This plate carries a 60 kg payload at 45 m/s², or 3,000 N at rest, on a linear axis; 400 a year. From the middle of its underside, four guide blocks 44 mm wide sit at x = ±82, y = ±58, each with M5 threads on 36 x 32 mm, and the payload needs nine M8 threads on a 110 x 57 mm grid. Two belt clamp covers, 132 x 70 mm and centred at x = ±73, rise 5.5 mm above the block seats and pull outward with up to 9,300 N each; the right one must be located, the left one must slide 6 mm either way and then lock, by M6 screws from above at x = ±98 and ±118, y = ±30, whose paired heads sit on 32 x 10.5 mm washers and stay below the top. Two M6 tension screws of class 8.8 below the plate draw the left clamp toward the right one, and stay in.

The covers set the length. The left one's pocket ends 145 mm from the middle, and 10 mm of wall beyond it makes 310 mm overall. The width of 180 mm covers the blocks with a margin.

It is milled from 30 mm plate in 6061-T6 to 23 mm, the top first, then all four block seats in one clamping so that they lie in one plane.

Both pockets are 5.5 mm deep and 70.6 mm wide. The right one has 0.1 mm of end play and carries the pull by its ends. The left one is 12 mm longer than its cover. Four locking screws at about 9,000 N each, with a friction of 0.15, hold only 5,400 N of that cover's 9,300 N, so the tension screws must stay in: they pass the rest to the right cover, and so to its pocket.

Four slots, 11 mm wide and 14 mm deep, sink the locking screws. A 3.5 mm ledge remains, clamped directly against the cover below, so it hardly bends.

A 1.5 mm rib along one side squares two of the blocks, and the other two settle to their own rail. The ends are rounded R20. Two edge notches each hold an M4 thread. Anodised.

CAD program (CadQuery, mm):

```python
"""Carriage. Its seat on the blocks is z = 0."""

import math
import cadquery as cq

TAP_DRILL = {4: 3.3, 5: 4.2, 6: 5.0, 8: 6.8}
CLEARANCE = {3: 3.4, 4: 4.5, 5: 5.5, 6: 6.6, 8: 9.0}
COUNTERBORE = {3: 6.0, 4: 7.5, 5: 10.0, 6: 10.5, 8: 14.0}
DRILL_POINT = 140
DRILL_PAST = 3  # a blind hole is drilled so far past its thread
LEAD_IN, EDGE_BREAK = 0.5, 0.4
BEAM_L = 600
RAIL_Y = 58
BLOCK_W = 44
BLOCK_X = 82
BLOCK_HOLES = (36, 32)
BELT_PITCH = 10
BELT_TEETH = 181  # it is cut off flush with the inner ends of its clamps
PULLEY_TEETH = 27
HEAD_L = 138
PLATE_T = 20
PULLEY_X = BEAM_L / 2 + PLATE_T + HEAD_L / 2
CARRIAGE_L, CARRIAGE_W, CARRIAGE_T, NOSE_R, CARRIAGE_BEVEL = 310, 180, 23, 20, 2.5
BAND_Y, BAND_W, BAND_D = 36, 24, 0.5
LOAD_GRID, LOAD_THREAD = (110, 57), 12  # 9 x M8 for the payload
BLOCK_SCREW_SINK = 12
LOCK_Y, LOCK_SLOT_X, LOCK_SLOT_W, LOCK_SLOT_SINK = 30, (91, 130), 11, 14
NOTCH_L, NOTCH_W, NOTCH_D, NOTCH_R, NOTCH_THREAD = 15, 12, 6, 3, 8  # with an M4 in its floor
DIMPLE_D, DIMPLES, MIDDLE_DIMPLE_Y = 1.6, ((52, 71), (60, 57), (78, 71)), 74.5
RIB_L, RIB_W, RIB_H = 224, 4, 1.5  # reference edge for the far blocks
POCKET_D, POCKET_R, POCKET_SIDE_PLAY, POCKET_END_PLAY = 5.5, 4.5, 0.6, 0.1
CLAMP_W = 70
CLAMP_TEETH = 13
CLAMP_END = 1
CLAMP_L = CLAMP_TEETH * BELT_PITCH + 2 * CLAMP_END
BELT_GAP = 4 * PULLEY_X + (PULLEY_TEETH - BELT_TEETH) * BELT_PITCH  # between the belt's two ends, before it is stretched
CLAMP_X = (BELT_GAP + CLAMP_TEETH * BELT_PITCH) / 2
TAKE_UP_OUT, TAKE_UP_IN = 6, 6  # from its place on the unstretched belt, the left clamp slides out for fitting and in for tensioning
SIDES = (-1, 1)


def point_length(diameter, angle=DRILL_POINT):
    return diameter / 2 / math.tan(math.radians(angle / 2))


def blind_hole(diameter, depth, pilot):
    """A tapped or reamed hole down from z = 0, with the rest of its pilot hole and the drill's point."""
    r, floor = diameter / 2, depth + DRILL_PAST
    return (
        cq.Workplane("XZ")
        .polyline([(0, 0), (0, -floor - point_length(pilot)), (pilot / 2, -floor), (pilot / 2, -depth), (r, -depth), (r, 0)])
        .close()
        .revolve(360, (0, 0, 0), (0, 1, 0))
        .val()
    )


def tapped_hole(size, depth):
    return blind_hole(size, depth, TAP_DRILL[size])


LOAD_HOLES = [(i * LOAD_GRID[0], j * LOAD_GRID[1]) for i in (-1, 0, 1) for j in (-1, 0, 1)]
BLOCKS = [(a * BLOCK_X, b * RAIL_Y) for b in SIDES for a in SIDES]
BLOCK_SCREWS = [(x + a * BLOCK_HOLES[0] / 2, y + b * BLOCK_HOLES[1] / 2) for x, y in BLOCKS for a in SIDES for b in SIDES]
LOCK_SLOTS = [(a * sum(LOCK_SLOT_X) / 2, b * LOCK_Y) for a in SIDES for b in SIDES]
NOTCH_HOLES = [(s * BLOCK_X, s * (CARRIAGE_W - NOTCH_W) / 2) for s in SIDES]
DIMPLE_SPOTS = [(a * x, b * y) for a in SIDES for b in SIDES for x, y in DIMPLES] + [(0, MIDDLE_DIMPLE_Y)]
POCKET_W = CLAMP_W + POCKET_SIDE_PLAY
POCKETS = [(-CLAMP_X - (TAKE_UP_OUT - TAKE_UP_IN) / 2, CLAMP_L + TAKE_UP_OUT + TAKE_UP_IN), (CLAMP_X, CLAMP_L + POCKET_END_PLAY)]  # middle and length
RIB_Y = RAIL_Y + BLOCK_W / 2

slot_run = LOCK_SLOT_X[1] - LOCK_SLOT_X[0]
carriage = (
    cq.Workplane()
    .box(CARRIAGE_L, CARRIAGE_W, CARRIAGE_T, centered=(True, True, False))
    .edges("|Y and >Z")
    .fillet(NOSE_R)
    .faces("|Y")
    .edges("not <Z")
    .chamfer(CARRIAGE_BEVEL)
    .faces("<Z")
    .edges()
    .chamfer(EDGE_BREAK)
)

# pockets that guide the left clamp and key the right one
for x, length in POCKETS:
    pocket = (
        cq.Workplane(origin=(x, 0, 0))
        .box(length, POCKET_W, POCKET_D, centered=(True, True, False))
        .edges("|Z")
        .fillet(POCKET_R)
    )
    carriage = carriage.cut(pocket)
inside = CARRIAGE_L / 2 - CARRIAGE_BEVEL
pocket_mouths = cq.selectors.BoxSelector((-inside, -POCKET_W, -1), (inside, POCKET_W, 1))
carriage = carriage.faces("<Z").edges(pocket_mouths).chamfer(LEAD_IN)

rib = cq.Workplane(origin=(0, RIB_Y + RIB_W / 2, -RIB_H)).box(RIB_L, RIB_W, RIB_H, centered=(True, True, False))
carriage = carriage.union(rib)

top = cq.Workplane(origin=(0, 0, CARRIAGE_T))
carriage = (
    carriage.copyWorkplane(top)
    .pushPoints([(0, s * BAND_Y) for s in SIDES])
    .rect(CARRIAGE_L, BAND_W)
    .cutBlind(-BAND_D)
)
for s in SIDES:
    notch = (
        cq.Workplane(origin=(s * BLOCK_X, s * CARRIAGE_W / 2, CARRIAGE_T - NOTCH_D))
        .box(NOTCH_L, 2 * NOTCH_W, NOTCH_D, centered=(True, True, False))
        .edges("|Z")
        .fillet(NOTCH_R)
    )
    carriage = carriage.cut(notch)

carriage = (
    carriage.copyWorkplane(top)
    .pushPoints(LOCK_SLOTS)
    .slot2D(slot_run + LOCK_SLOT_W, LOCK_SLOT_W)
    .cutBlind(-LOCK_SLOT_SINK)
    .copyWorkplane(top)
    .pushPoints(LOCK_SLOTS)
    .slot2D(slot_run + CLEARANCE[6], CLEARANCE[6])
    .cutBlind(-CARRIAGE_T)
    .copyWorkplane(top)
    .pushPoints(BLOCK_SCREWS)
    .cboreHole(CLEARANCE[5], COUNTERBORE[5], BLOCK_SCREW_SINK)
)

load_hole = tapped_hole(8, LOAD_THREAD)
dimple = cq.Solid.makeCone(0, DIMPLE_D / 2, DIMPLE_D / 2, pnt=cq.Vector(0, 0, -DIMPLE_D / 2))
notch_hole = tapped_hole(4, NOTCH_THREAD)
carriage = (
    carriage.cut(top.pushPoints(LOAD_HOLES).eachpoint(lambda loc: load_hole.moved(loc), True))
    .cut(top.pushPoints(DIMPLE_SPOTS).eachpoint(lambda loc: dimple.moved(loc), True))
    .cut(top.workplane(offset=-NOTCH_D).pushPoints(NOTCH_HOLES).eachpoint(lambda loc: notch_hole.moved(loc), True))
)

result = carriage
```
